Design the turning shaft of a drone's lidar turret. Heights are from the housing's mounting face, up positive.

- Bearings of 20 × 32 × 7 mm lie from -13 to -6 and from 3 to 10; their inner rings are 24.2 mm across, with a 9 mm long spacer between them. An M20 × 1 nut, 6 mm high, clamps them from below.
- A motor rotor with a 17 mm bore lies from -33 to -21, and an encoder ring of the same bore from -40 to -33.
- A slip ring, 12.4 mm across, stands inside up to -22. Its 3 mm lead goes on to the top.
- The housing ends at 12, with a 24.4 mm hole. A V-ring for a 21 to 24 mm shaft runs on it, 6 mm high.
- A table sits on top: recess 42.06 mm, its floor at 23.5; four M3 screws 17.5 mm out; a 3 mm dowel at (-12.4, -12.4).
- A loose skirt, with a 42.1 mm bore from 19 to 22.5, is trapped under the table.
- The 0.8 kg head, at height 80, sees 3 g sideways.
- 150 a year.

Slip ring and lead need the middle, so the spindle is a tube with a 14 mm bore. It is turned from 6061-T6. Bearing seat, thread, motor seat and flange are finished in one chucking, after the bore is drilled, so that they run true together and the drill's heat and push can't spoil them: at the motor seat the wall is only 1.5 mm.

Below the flange and its ledge the diameters step down, so everything there slides on from beneath. A 23 mm shoulder stops the upper inner ring, clears its cage and carries the V-ring. The bearing seat is 19.99 mm, with the M20 × 1 thread under it. Rotor and encoder ring are glued on 16.96 mm.

The worst bending is at the upper bearing: 23.5 N × 73.5 mm = 1.7 N m. On a 20 × 14 mm tube that is about 3 MPa.

The flange is 42 mm across and centres the table. It is tapped for the four screws and reamed for the dowel, which fixes the lidar's heading. A 44 mm ledge beneath it holds the skirt.

The model, in FreeCAD:

```python
"""Spindle. Hollow, for the slip ring and the lidar's lead"""

import math
import FreeCAD as App
import Part
from FreeCAD import Vector

DOWEL_GRIP = 0.02
RING_ID = 20
RING_W = 7
RING_Z = (-13, 3)
TORQUE_BORE = 17
TORQUE_STACK = 8
TORQUE_Z = -31
NUT_H = 6
ENCODER_Z = -40
SPINDLE_BORE = 14
SPINDLE_FLANGE, SPINDLE_UNDER, SPINDLE_TOP = 42, 18, 23.5
SKIRT_LEDGE_D, SKIRT_SEAT = 44, 19  # the skirt is shut in between this ledge on the spindle and the table
TABLE_SCREWS = [(17.5 * math.cos(math.radians(a)), 17.5 * math.sin(math.radians(a))) for a in (0, 90, 180, 270)]
TABLE_DOWEL = (-12.4, -12.4)


def half_section(points):
    corners = [Vector(x, 0, z) for x, z in points]
    return Part.Face(Part.makePolygon(corners + corners[:1]))


def bore(d, z0, z1, at=((0, 0),)):
    return [Part.makeCylinder(d / 2, z1 - z0, Vector(x, y, z0)) for x, y in at]


RING_TOP, STACK_TOP = RING_Z[1] + RING_W, TORQUE_Z + TORQUE_STACK
ROTOR_TOP, THREAD_END = STACK_TOP + 2, RING_Z[0] - NUT_H - 0.5
SPINDLE_OUTSIDE = [(TORQUE_BORE / 2 - 0.4, ENCODER_Z), (TORQUE_BORE / 2 - 0.02, ENCODER_Z + 0.4), (TORQUE_BORE / 2 - 0.02, ROTOR_TOP), (9.3, ROTOR_TOP),
                   (9.3, THREAD_END), (RING_ID / 2, THREAD_END + 0.7), (RING_ID / 2, RING_Z[0] - 1), (9.3, RING_Z[0] - 1),
                   (9.3, RING_Z[0] + 1), (RING_ID / 2 - 0.005, RING_Z[0] + 1), (RING_ID / 2 - 0.005, RING_TOP), (11.5, RING_TOP), (11.5, SPINDLE_UNDER),
                   (SKIRT_LEDGE_D / 2, SPINDLE_UNDER), (SKIRT_LEDGE_D / 2, SKIRT_SEAT), (SPINDLE_FLANGE / 2, SKIRT_SEAT), (SPINDLE_FLANGE / 2, SPINDLE_TOP - 0.4),
                   (SPINDLE_FLANGE / 2 - 0.4, SPINDLE_TOP)]

profile = half_section([(SPINDLE_BORE / 2, ENCODER_Z), *SPINDLE_OUTSIDE, (SPINDLE_BORE / 2, SPINDLE_TOP)])
spindle = profile.revolve(Vector(0, 0, 0), Vector(0, 0, 1), 360)
spindle = spindle.cut(bore(3, SPINDLE_UNDER, SPINDLE_TOP, TABLE_SCREWS))
spindle = spindle.cut(bore(3 - DOWEL_GRIP, SPINDLE_UNDER, SPINDLE_TOP, [TABLE_DOWEL]))

result = spindle
Part.show(result)
```
